This cover closes the rear of a tube cutter's knob and keeps a spare cutting wheel in it; it must stay on in a bag, yet come off with about 15 N from two fingers, without tools. The knob's socket is 33.6 mm across and 7.5 mm deep, and from the shoulder at its floor a groove 35 mm across runs from 0.2 to 1.7 mm, while the wheel, 20 mm across, lies from 2 to 8 mm. It may stand up to 5 mm out of the socket, sees wet and dust, and is needed 10,000 times a year.

Snapping on and off for years asks for a springy, tough plastic, so the cap is moulded in acetal.

Two arms, 3.5 mm wide and freed by slits 7.3 mm long, carry the catches. These stand 0.5 mm out from the 33.4 mm skirt and overlap the socket by 0.4 mm each. Their 30° ramps let a pull release them. Their crests bear 6.3 mm from the arms' roots, so as a flat beam an arm strains 1.5 x 1.3 x 0.4 / 6.3² = 2.0 %.

The cap is 11.3 mm long and sits on the shoulder, so 3.8 mm stands out. Two scallops in that edge, a quarter turn from the arms, give the fingers a hold.

The skirt is 1.3 mm thick and the top 1.5 mm. The top is dished, and its inside comes to 0.4 mm from the wheel's hub, which keeps the wheel on its post.

The model, in CadQuery:

```python
"""End cap, from its outer face at z = 0. Z runs into the knob; the shoulder at the socket's floor is at z = CAP_L."""

import math
import cadquery as cq

DRAFT = 3
KNOB_Y = -3
SOCKET_Z = -39
CAP_Y, CAP_D, CAP_TOP, CAP_WALL = -53.3, 33.4, 1.5, 1.3
CAP_L = KNOB_Y + SOCKET_Z - CAP_Y
ARM_W, SLIT_W, SLIT_Z, BARB, BARB_RAMP = 3.5, 1.3, 4, 0.5, 30  # two snap arms, which let go at about 15 N
DISH_D, DISH_DEPTH, SCALLOP_AT, SCALLOP_R, CAP_TURN = 18, 1.5, 13.8, 40, 45


def tan(degrees):
    return math.tan(math.radians(degrees))


def turned(points):
    """A profile of (radius, z) turned about Z."""
    return cq.Workplane("XZ").polyline(points).close().revolve(360, (0, 0), (0, 1))


def cone(d, z0, z1, taper):
    """A tapered round tool for the hollow, d across at z0."""
    return turned([(0, z0), (d / 2, z0), (d / 2 - abs(z1 - z0) * tan(taper), z1), (0, z1)])


def turn(part, angle=CAP_TURN):
    return part.rotate((0, 0, 0), (0, 0, 1), angle)


def cut_scallops(part, tool):
    """Cut the tool from both sides of the part, at the scallops' centres."""
    tool = tool.translate((SCALLOP_AT + SCALLOP_R, 0, 0))
    return part.cut(turn(tool)).cut(turn(tool, CAP_TURN + 180))


def dish(radius):
    return cq.Workplane("XZ").sphere(radius).translate((0, 0, DISH_DEPTH - DISH_R))


CAP_PARTING, DISH_R = CAP_L - 0.9, (DISH_D ** 2 / 4 + DISH_DEPTH ** 2) / (2 * DISH_DEPTH)


def cap_outside():
    r, crest = CAP_D / 2, CAP_D / 2 + BARB
    cap = turned([(0, 0), (r - CAP_PARTING * tan(DRAFT), 0), (r, CAP_PARTING), (r - 0.3, CAP_L), (0, CAP_L)])
    cap = cap.faces("<Z").edges().fillet(1.2)
    scallop = turned([(0, 0), (SCALLOP_R + 0.4, 0), (SCALLOP_R, CAP_PARTING), (SCALLOP_R + 0.1, CAP_L), (0, CAP_L)])
    cap = cut_scallops(cap, scallop)
    barb = turned([(crest - 1, CAP_PARTING - 0.1 - 1 / tan(BARB_RAMP)), (crest, CAP_PARTING - 0.1), (crest, CAP_PARTING), (r, CAP_L), (crest - 1, CAP_L)])
    barb = barb.intersect(cq.Workplane("XY").box(ARM_W - 0.6, 2 * CAP_D, CAP_L, centered=(True, True, False)))
    return cap.union(turn(barb)).cut(dish(DISH_R))


room = cone(CAP_D - 2 * CAP_WALL + 0.1, CAP_L, CAP_TOP, DRAFT)
room = cut_scallops(room, cone(2 * (SCALLOP_R + CAP_WALL), CAP_L, 0, -2))
room = room.cut(dish(DISH_R + CAP_TOP))

cap = cap_outside().cut(room)
for x in (-ARM_W / 2 - SLIT_W / 2, ARM_W / 2 + SLIT_W / 2):  # slits that free the two snap arms
    slit = cq.Workplane("XY", origin=(x, 0, SLIT_Z)).rect(SLIT_W, 2 * CAP_D).extrude(CAP_L, taper=-1)
    cap = cap.cut(turn(slit))

result = cap
```
